Two of these stiffen each lifting door of a rover, one near each end, and give the door's gas springs their pivots. The door is 2 mm aluminium sheet: an upright side and, above it, a panel that slopes inwards at 30° to the horizontal. From the outer corner between them, the spring's pivot lies 335 mm down and 22 mm inwards. It is an 8 mm shoulder screw with an M6 thread 11 mm long, and it enters from the left at one end of the door and from the right at the other. The spring pushes with 80 N. Hinge nuts stand on the inside of the slope 160 mm up from the corner. The part is glued to the inside of the sheet. Twenty parts are needed a year, for outdoor use.

Thin sheet would buckle around a single spring bracket, so the pivot's force has to spread along the door and round its bend. A bar that follows the inside of the door does both.

I cut it in one piece from 12 mm 6061-T6 plate by laser, so nothing has to be bent to match. It is 14 mm deep. If all 80 N acted across its 335 mm lower leg, a straight bar would see 80 × 335 / 392 = 68 MPa. The bend is tight, 6 mm inside and 20 mm outside, so its inner edge would see 1.6 times that, 109 MPa. This alloy yields at about 240 MPa and carries it easily.

The upper leg stops 125 mm up the slope, short of the hinge nuts. The outer corner is rounded to 20 mm, so it stays clear of the sheet's bend. A 24 mm boss puts metal round the pivot, which lies deeper than the bar. Its M6 thread goes right through the 12 mm, so the same part takes the screw from either side and fits both ends of the door.

The model, in build123d:

```python
"""Door rib, lying on its side: the origin is the door's outer corner, X points inwards and Y up."""

import math
from build123d import *

SKIN = 2
HALF_W = 600
SHOULDER_Z = 600
DECK_Z = 705
SHOULDER_ANGLE = 30
RIB_T = 12
RIB_H = 14
RIB_S = 85
BOSS_D = 24
GAS_TIP = (578, 265)
BASE = (Align.CENTER, Align.CENTER, Align.MIN)
Z = Vector(0, 0, 1)


def polar(radius, angle):
    return radius * math.cos(math.radians(angle)), radius * math.sin(math.radians(angle))


def cylinder(d, z0, z1, at=((0, 0),), mode=Mode.ADD):
    with Locations(*[(x, y, min(z0, z1)) for x, y in at]):
        Cylinder(d / 2, abs(z1 - z0), align=BASE, mode=mode)


def bore(d, z0, z1, at=((0, 0),)):
    cylinder(d, z0, z1, at, Mode.SUBTRACT)


def outline(points, plane=Plane.XY):
    """A polygon; a third number rounds that corner."""
    points = list(points)
    if sum(a[0] * b[1] - b[0] * a[1] for a, b in zip(points, points[1:] + points[:1])) < 0:
        points.reverse()
    with BuildSketch(plane) as sketch:
        Polygon(*[p[:2] for p in points], align=None)
        for x, y, radius in [p for p in points if len(p) == 3]:
            fillet(sketch.vertices().sort_by_distance((x, y, 0))[0], radius)
    return sketch.sketch


def shifted(points, by, closed=True):
    """A polyline moved to its left."""
    points, out = [Vector(*p[:2]) for p in points], []
    for k, p in enumerate(points):
        ways = [(b - a).normalized() for a, b, there in ((points[k - 1], p, closed or k), (p, points[(k + 1) % len(points)], closed or k < len(points) - 1)) if there]
        a, b = Z.cross(ways[0]), Z.cross(ways[-1])
        out.append(tuple(p + (a + b) * (by / (1 + a.dot(b))))[:2])
    return out


def folded(points, t, radius, plane):
    """Section of a bent sheet: its outer face runs through the points, turning left at each bend."""
    inner = shifted(points, t, closed=False)
    bends = lambda line, r: [line[0], *[(*p, r) for p in line[1:-1]], line[-1]]
    return outline(bends(points, radius + t) + bends(inner, radius)[::-1], plane)


SHOULDER_L = (DECK_Z - SHOULDER_Z) / math.sin(math.radians(SHOULDER_ANGLE))

boss = HALF_W - GAS_TIP[0], GAS_TIP[1] - SHOULDER_Z
line = [polar(SHOULDER_L - RIB_S, SHOULDER_ANGLE), (0, 0), (0, boss[1] - BOSS_D / 2 - 2)]
with BuildPart() as rib:
    extrude(folded(shifted(line, SKIN, closed=False), RIB_H, 6, Plane.XY), RIB_T)
    cylinder(BOSS_D, 0, RIB_T, [boss])
    bore(6, 0, RIB_T, [boss])  # M6

result = rib.part
```
